Four of these hang a drone's two booms under its wing, 40 a year, each joining a 19.9 mm carbon tube to a flat seat 17 mm above the tube's axis by two M2.5 screws, 12.6 mm to each side, which are driven from below past the tube and have 4.5 mm heads. A flat row of cables 16 mm wide must pass over the tube between the screws, and the boom's skin leaves 30.3 mm of width. When the front motors pull fully and the rear ones idle, one saddle may be pushed up with 174 N and the other pulled down with 152 N.

The screw heads come within half a millimetre of the tube, so a ring round the tube and the screws can't share the same length. I set them one behind the other: a ring 5 mm long, and two ears that reach 8 mm forward from it with the screws in their middle. The heads and the key then pass beside the bare tube.

The ring is bored 20.1 mm for a thin bond line and has a wall of 1.55 mm. Each ear is 6.8 mm wide and 5 mm thick. At 87 N per ear, 4 mm from its root, the stress is 87 × 4 / 28.3 = 12 MPa, low for 6061-T6. The thin ring is the weaker place and needs a load test.

Between the ears a way 16.4 mm wide and 5.4 mm high lets the cables lie on the ring. Its floor is flat for 10.4 mm, and the outermost cables ride up its 3 mm corners. The saddle is 30 mm wide, which just slips into the boom's skin.

It is milled from a block, which suits 40 a year.

The part in CadQuery (millimetres):

```python
"""Saddle. Along z. The bolts pass at z = 0, where the ring is cut away so that a key reaches them."""

import math
import cadquery as cq

BOND = 0.1  # bond line on each side of the tube, which is 0.1 under CORE_D
LEAD_IN = 0.3
CORE_D = 20
SADDLE_TOP = 17
SADDLE_EAR = 5
SADDLE_W = 30
SADDLE_BOLT_Y = 12.6
SADDLE_L, SADDLE_REACH, SADDLE_RING_R, SADDLE_NOTCH, SADDLE_CORNER = 13, 4, 11.6, 16.4, 3
CLEAR = {1.7: 2, 2: 2.2, 2.5: 2.8, 3: 3.4, 4: 4.5}


def saddle_outline():
    """x across the boom, y up: a ring on the core, and two ears with the cable way between them."""
    corner = (SADDLE_W / 2, SADDLE_TOP - 2 * SADDLE_EAR)
    turn = math.atan2(corner[1], corner[0]) - math.acos(SADDLE_RING_R / math.hypot(*corner))
    x, y = SADDLE_RING_R * math.cos(turn), SADDLE_RING_R * math.sin(turn)
    return (
        cq.Workplane("XY", origin=(0, 0, SADDLE_REACH - SADDLE_L))
        .moveTo(x, y)
        .lineTo(*corner)
        .lineTo(SADDLE_W / 2, SADDLE_TOP)
        .lineTo(-SADDLE_W / 2, SADDLE_TOP)
        .lineTo(-corner[0], corner[1])
        .lineTo(-x, y)
        .threePointArc((0, -SADDLE_RING_R), (x, y))
        .close()
    )


bore = (
    cq.Workplane("XY", origin=(0, 0, SADDLE_REACH - SADDLE_L))
    .circle((CORE_D + BOND) / 2)
    .extrude(SADDLE_L)
)
saddle = saddle_outline().extrude(SADDLE_L).cut(bore)
saddle = saddle.faces("<Z").edges(cq.selectors.RadiusNthSelector(0)).chamfer(LEAD_IN)

cable_way = (
    cq.Workplane("XY", origin=(0, SADDLE_TOP, SADDLE_REACH - SADDLE_L))
    .rect(SADDLE_NOTCH, 2 * (SADDLE_TOP - SADDLE_RING_R))
    .extrude(SADDLE_L)
    .edges("|Z")
    .fillet(SADDLE_CORNER)
)

# above the ring only the two ears stay
below_ears = cq.Workplane("XY", origin=(0, SADDLE_TOP - SADDLE_EAR - SADDLE_W, -SADDLE_REACH)).box(
    2 * SADDLE_W, 2 * SADDLE_W, SADDLE_L, centered=(True, True, False)
)
between_ears = cq.Workplane("XY", origin=(0, 0, -SADDLE_REACH)).box(
    SADDLE_NOTCH, 2 * SADDLE_W, SADDLE_L, centered=(True, True, False)
)

bolts = (
    cq.Workplane("XZ")
    .pushPoints([(SADDLE_BOLT_Y, 0), (-SADDLE_BOLT_Y, 0)])
    .circle(CLEAR[2.5] / 2)
    .extrude(-SADDLE_TOP)
)

result = saddle.cut(cable_way).cut(below_ears).cut(between_ears).cut(bolts)
```
